Please design the fixed jaw of a clamp that joins two parallel bare aluminium conductors, each 6.3 to 20.3 mm across. Datum: the centre of its top face, with y along the conductors and z up.

- Conductors rest at x = ±16.5, their undersides at z = -4. Each presses down with up to 27 kN and must not slip at a 4 kN pull.
- Three M10 x 1.5 steel bolts come from above at x = 0, y = -30, 0 and 30, and screw into this part. Each pulls up with 12 to 18 kN. Their tips reach z = -39.5 to -25.5 when tight and -13.8 when open, and must still hold then.
- The moving jaw tilts. At its limit a hollow face of 11 mm radius, about x = 12.6, z = -10.7 on either side, closes round the outer edge. Stay inside it.

Length is limited to 105 mm; the underside is free. It carries up to 600 A between the conductors, outdoors. We make 100,000 a year.

The part has to conduct, grip and hold threads. Aluminium 6061-T6 suits the conductors and is strong enough to tap. Forging forms the grooves, teeth and rib together, with 5° draft from a parting line 7.5 mm below the top face.

The grooves have a radius of 10.5 mm, just over the largest conductor's 10.15. Cross teeth 0.5 mm deep bite through the oxide.

A bar 13.5 mm thick is enough under the grooves but not at the bolts. There, 27 kN at a 16.5 mm lever would stress it to about 260 MPa, past yield. A 9.5 mm central rib brings that down to about 100 MPa. It also gives 15.4 mm of thread below the plain 12 mm entry, so 18 kN shears a full cylinder at 37 MPa. Through holes let the tips pass, and 6.2 mm of bolt stays in the thread when open.

At 42 mm wide, with its outer edges rounded, the body clears the tilted jaw by about 0.5 mm.

CAD program (FreeCAD, mm):

```python
"""Body."""

import FreeCAD as App
import Part
from FreeCAD import Vector
from math import radians, tan

BOLTS, BOLT_PITCH = 3, 30
BOLT_D = 10
BOLT_Y = [(i - (BOLTS - 1) / 2) * BOLT_PITCH for i in range(BOLTS)]
JAW_L, GROOVE_X = 91, 16.5
TEETH, TOOTH_PITCH = 58, 1.5
TOOTH_DEPTH = 0.5
DRAFT, EDGE_R = 5, 0.8
SEAM_W, SEAM_H = 1.6, 0.2  # what trimming leaves of the flash
BODY_W, BODY_T, BODY_CORNER_R, BODY_HEEL_R, BODY_PARTING = 42, 13.5, 3.5, 2.5, -7.5
BODY_GROOVE_R, BODY_GROOVE_DEPTH = 10.5, 4
ENTRY_D, ENTRY_DEPTH, MOUTH_D, DRILL_POINT = 12, 7, 14, 118
RIB_W, RIB_H, RIB_R = 21, 9.5, 3  # rib underneath, for 1.5 d of thread
BODY_H = BODY_T + RIB_H
THREAD_TOP = -ENTRY_DEPTH - (ENTRY_D - BOLT_D) / 2 / tan(radians(DRILL_POINT / 2))
TOL = 0.01


def bar_outline(offset, z):
    """Rounded rectangle of the bar, grown by offset."""
    x, y = BODY_W / 2 + offset, JAW_L / 2 + offset
    r = BODY_CORNER_R + offset
    cx, cy = x - r, y - r
    up = Vector(0, 0, 1)
    return Part.Wire([
        Part.makeLine(Vector(x, -cy, z), Vector(x, cy, z)),
        Part.makeCircle(r, Vector(cx, cy, z), up, 0, 90),
        Part.makeLine(Vector(cx, y, z), Vector(-cx, y, z)),
        Part.makeCircle(r, Vector(-cx, cy, z), up, 90, 180),
        Part.makeLine(Vector(-x, cy, z), Vector(-x, -cy, z)),
        Part.makeCircle(r, Vector(-cx, -cy, z), up, 180, 270),
        Part.makeLine(Vector(-cx, -y, z), Vector(cx, -y, z)),
        Part.makeCircle(r, Vector(cx, -cy, z), up, 270, 360),
    ])


def rib_outline(offset, z):
    """Slot around the outer bolts, grown by offset."""
    r = RIB_W / 2 + offset
    y0, y1 = BOLT_Y[0], BOLT_Y[-1]
    up = Vector(0, 0, 1)
    return Part.Wire([
        Part.makeLine(Vector(r, y0, z), Vector(r, y1, z)),
        Part.makeCircle(r, Vector(0, y1, z), up, 0, 180),
        Part.makeLine(Vector(-r, y1, z), Vector(-r, y0, z)),
        Part.makeCircle(r, Vector(0, y0, z), up, 180, 360),
    ])


def drafted(outline, z, height):
    """Solid on the outline at z, narrowing by the draft over the height."""
    inset = abs(height) * tan(radians(DRAFT))
    return Part.makeLoft([outline(0, z), outline(-inset, z + height)], True, True)


def tooth_gaps(groove_r, axis_z):
    """The right-angled vees between the cross teeth of both grooves."""
    vee = 1.2 * TOOTH_DEPTH
    x = groove_r + TOOTH_DEPTH - vee
    profile = Part.makePolygon([Vector(x + vee, 0, 0), Vector(x, vee, 0), Vector(x - vee, 0, 0),
                                Vector(x, -vee, 0), Vector(x + vee, 0, 0)])
    ring = Part.Face(profile).revolve(Vector(0, 0, 0), Vector(0, 1, 0), 180)
    return [ring.translated(Vector(side * GROOVE_X, (i - (TEETH - 1) / 2) * TOOTH_PITCH, axis_z))
            for side in (-1, 1) for i in range(TEETH)]


def body_forging():
    groove_z = BODY_GROOVE_R - BODY_GROOVE_DEPTH
    # Bar, drafted both ways from the parting line
    upper = drafted(bar_outline, BODY_PARTING, -BODY_PARTING)
    lower = drafted(bar_outline, BODY_PARTING, -BODY_T - BODY_PARTING)
    body = upper.fuse(lower).removeSplitter()
    heel = [e for e in body.Edges if abs(e.CenterOfMass.z + BODY_T) < TOL]
    body = body.makeFillet(BODY_HEEL_R, heel)
    # Central rib
    body = body.fuse(drafted(rib_outline, -BODY_T, -RIB_H)).removeSplitter()
    body = body.makeFillet(RIB_R, [e for e in body.Edges if abs(e.CenterOfMass.z + BODY_H) < TOL])
    rib_root = [e for e in body.Edges
                if abs(e.CenterOfMass.z + BODY_T) < TOL
                and abs(e.CenterOfMass.x) < RIB_W / 2 + TOL
                and abs(e.CenterOfMass.y) < BOLT_Y[-1] + RIB_W / 2 + TOL]
    body = body.makeFillet(RIB_R, rib_root)
    # Grooves, rounded rim and teeth
    grooves = [Part.makeCylinder(BODY_GROOVE_R, 2 * JAW_L, Vector(x, -JAW_L, groove_z), Vector(0, 1, 0))
               for x in (-GROOVE_X, GROOVE_X)]
    body = body.cut(grooves).removeSplitter()
    top = [e for e in body.Edges if e.BoundBox.ZMin > BODY_PARTING + EDGE_R]
    rim = [e for e in top if abs(e.CenterOfMass.x) > GROOVE_X or abs(e.CenterOfMass.y) > BOLT_Y[-1]]
    body = body.makeFillet(EDGE_R, rim)
    body = body.cut(tooth_gaps(BODY_GROOVE_R, groove_z))
    # Flash seam all round
    seam = Part.Face(bar_outline(SEAM_H, BODY_PARTING - SEAM_W / 2)).extrude(Vector(0, 0, SEAM_W))
    return body.fuse(seam).removeSplitter()


# Chamfered mouth, smooth entry, and ISO 261 M10 thread below it
hole_profile = Part.makePolygon([Vector(x, 0, z) for x, z in (
    (0, 0), (0, -BODY_H), (BOLT_D / 2, -BODY_H), (BOLT_D / 2, THREAD_TOP),
    (ENTRY_D / 2, -ENTRY_DEPTH), (ENTRY_D / 2, (ENTRY_D - MOUTH_D) / 2), (MOUTH_D / 2, 0), (0, 0))])
hole = Part.Face(hole_profile).revolve(Vector(0, 0, 0), Vector(0, 0, 1), 360)
body = body_forging().cut([hole.translated(Vector(0, y, 0)) for y in BOLT_Y])

result = body.removeSplitter()
Part.show(result)
```
